Twelve of these spacers go into each gripper, 120 a year. They hold thin plates parallel under a frame, so that a panel sucked up against the plates lies flat.

The frame's underside and the plate's top are 23.5 mm apart. Both are fastened with M3 countersunk screws on the spacer's axis: a 16 mm one through the 9 mm frame from above, an 8 mm one through the 2.5 mm plate from below. An air tube passes with its surface 5 mm from the axis, so stay inside that. When someone leans on the end of a plate, one spacer is pulled with about 150 N and another pushed with about 120 N.

Plates come off for cleaning, and then only the lower screw should turn. All spacers on top of one plate must match in length, or the plate will bow. Dry indoor air.

Undoing only the lower screw needs something to hold, so I use hexagon bar. At 8 mm across flats it is 9.2 mm over the corners and stays inside the 10 mm that the tube leaves, and a spanner fits.

Both ends are tapped M3, 8 mm deep. The upper screw enters 7 mm and the lower 5.5 mm, so neither bottoms. The holes are drilled 10 mm from each end and leave about 2.6 mm of solid between their points. With 48 mm² of metal round the thread, 150 N is only 3 MPa, so 6061-T6 is chosen for lightness and easy cutting.

The length of 23.5 mm is the one size that matters. Bar is sawn, then faced and tapped in the lathe, and I would face a whole set at one stop setting so they match. Then they are tumbled and anodised.

The model, in FreeCAD:

```python
"""Post."""

import math
import FreeCAD as App
import Part
from FreeCAD import Vector

PITCH = {2: 0.4, 2.5: 0.45, 3: 0.5, 4: 0.7, 5: 0.8, 6: 1.0, 8: 1.0}  # coarse, but for M8 x 1
DRILL_POINT = 140
FRAME_Z = 29
CONTACT_Z = 3
CONTACT_T = 2.5
POST_AF, POST_THREAD, POST_DRILL = 8, 8, 10
POST_L = FRAME_Z - CONTACT_Z - CONTACT_T
Z = Vector(0, 0, 1)


def point_length(d):
    return d / 2 / math.tan(math.radians(DRILL_POINT / 2))


def blind_hole(shape, at, out, d, depth):
    """A drilled hole with its point."""
    tip = Part.makeCone(d / 2, 0, point_length(d), at - out * depth, out * -1)
    return shape.cut(Part.makeCylinder(d / 2, depth, at, out * -1).fuse(tip))


def bore(shape, at, out, d, depth):
    return shape.cut(Part.makeCylinder(d / 2, depth, at, out * -1))


def tapped_hole(shape, at, out, size, thread, drilled):
    shape = blind_hole(shape, at, out, size - PITCH[size], drilled)
    return bore(shape, at, out, size, thread)


corner = POST_AF / 2 / math.cos(math.radians(30))
points = [
    Vector(corner * math.cos(math.radians(a)), corner * math.sin(math.radians(a)), 0)
    for a in range(0, 360, 60)
]
post = Part.Face(Part.makePolygon(points + points[:1])).extrude(Z * POST_L)
for at, out in ((Z * POST_L, Z), (Vector(0, 0, 0), Z * -1)):
    post = tapped_hole(post, at, out, 3, POST_THREAD, POST_DRILL)

result = post.removeSplitter()
Part.show(result)
```
